Two arms of a drone leave its centre axis 60 degrees apart, between two decks that are 42 mm apart. I need a tie between their sockets that stops the decks from twisting.

Measured from the centre axis, the sockets' inward faces stand square to their arms, at 135 mm on the first and 165 mm on the second. On the sides that face each other, each socket has two lugs, 11 mm high, at its top and its foot, ending 31 mm from its arm's line. Each lug has one M3 thread, 27 mm from that line and 15.5 mm above or below mid-height. Screws go in from the centre.

Allow for 167 N of vertical shear, alternating as the thrust changes. The air there can be damp. Each aircraft has four of these ties, so 400 a year.

A thin plate on edge is stiff in vertical shear, which is the load here. I make it from 0.91 mm 5052-H32, laser-cut and folded at both ends, because this alloy takes a 1 mm inside bend.

The socket faces are at different radii, so the bends differ. The panel runs between corners 32.5 mm from each arm's line, just past the lugs, over 97 mm. That gives 14.5 degrees at the nearer socket and 45.5 at the farther one, 60 together. Each tab lies flat on its socket's inward face and takes two screws.

The web is 40 mm high, which leaves 1 mm to each deck. Three 20 mm holes save about 2 g. Through a hole, 20 x 0.91 = 18 mm² remains, and 167 N gives 9 MPa of shear. Bending weighs more: over 97 mm the load makes 167 x 97 = 16.2 N m, which the two ends share. Even if one end took it all, the panel's 0.91 x 40² / 6 = 243 mm³ would see 67 MPa, against about 115 MPa that this alloy bears in fatigue. The finished web is anodised.

The part in CadQuery (millimetres):

```python
"""Side web. Lies on its outer face, with the origin midway between its corners: x runs from the nearer socket to the farther one, y is vertical in the aircraft, and z points toward the centre axis."""

import cadquery as cq
from math import cos, degrees, radians, sin, tan

SIDES = (1, -1)


def turned(x, y, angle):
    a = radians(angle)
    return x * cos(a) - y * sin(a), x * sin(a) + y * cos(a)


LIGHT = 0.91
M3_CLEAR = 3.4
ARM_STEP = 60
SOCKET_AT = ((72, 88, 103, 138), (72, 168), (72, 168))  # from the centre axis to the middle of each socket, on three arms in turn; this web joins the last sockets of the first two
SOCKET_T = 6
WEB_SCREW_Y = 27
WEB_SCREW_PITCH = 31
WEB_H, WEB_BEND, WEB_BEND_Y, WEB_TAB_L, WEB_HOLE, WEB_HOLE_PITCH = 40, 1, 32.5, 10.5, 20, 30


def web_ends(k):
    """In plan, where the web between arms k and k + 1 bends away from its two sockets."""
    return [cq.Vector(*turned(SOCKET_AT[j % 3][-1] - SOCKET_T / 2, s * WEB_BEND_Y, ARM_STEP * j)) for j, s in zip((k, k + 1), SIDES)]


def web_bends(k):
    """For the -x and the +x end of a web: its side, its angle, and how far before the corner its bend begins."""
    a, b = web_ends(k)
    first = degrees((b - a).getAngle(cq.Vector(*turned(0, 1, ARM_STEP * k))))
    return [(side, angle, (WEB_BEND + LIGHT) * tan(radians(angle / 2))) for side, angle in ((-1, first), (1, ARM_STEP - first))]


def web_panel(k):
    """Between the two bends."""
    (a, b), (left, right) = web_ends(k), (back for _, _, back in web_bends(k))
    return (
        cq.Workplane("XY")
        .moveTo((left - right) / 2, 0)
        .rect((b - a).Length - left - right, WEB_H)
        .rarray(WEB_HOLE_PITCH, 1, 3, 1)
        .circle(WEB_HOLE / 2)
        .extrude(LIGHT)
    )


def web_tab(back):
    """x = 0 is the end of its bend."""
    return (
        cq.Workplane("XY")
        .box(WEB_TAB_L - back, WEB_H, LIGHT, centered=(False, True, False))
        .edges("|Z and >X")
        .fillet(2)
        .pushPoints([(WEB_BEND_Y - WEB_SCREW_Y - back, s * WEB_SCREW_PITCH / 2) for s in SIDES])
        .circle(M3_CLEAR / 2)
        .cutBlind(LIGHT)
    )


def web_bend(inner, thickness, angle):
    """A bend of sheet about the y axis, rising from level to the angle."""
    outer = inner + thickness
    return (
        cq.Workplane("XZ")
        .moveTo(0, -inner)
        .threePointArc(turned(0, -inner, angle / 2), turned(0, -inner, angle))
        .lineTo(*turned(0, -outer, angle))
        .threePointArc(turned(0, -outer, angle / 2), (0, -outer))
        .close()
        .extrude(WEB_H / 2, both=True)
    )


k = 0

a, b = web_ends(k)
web = web_panel(k)
for side, angle, back in web_bends(k):
    tab = web_tab(back).translate((0, 0, -WEB_BEND - LIGHT)).rotate((0, 0, 0), (0, 1, 0), -angle)
    end = web_bend(WEB_BEND, LIGHT, angle).union(tab)
    web = web.union(
        end.translate(((b - a).Length / 2 - back, 0, WEB_BEND + LIGHT))
        .rotate((0, 0, 0), (0, 0, 1), 90 - 90 * side)
    )

result = web
```
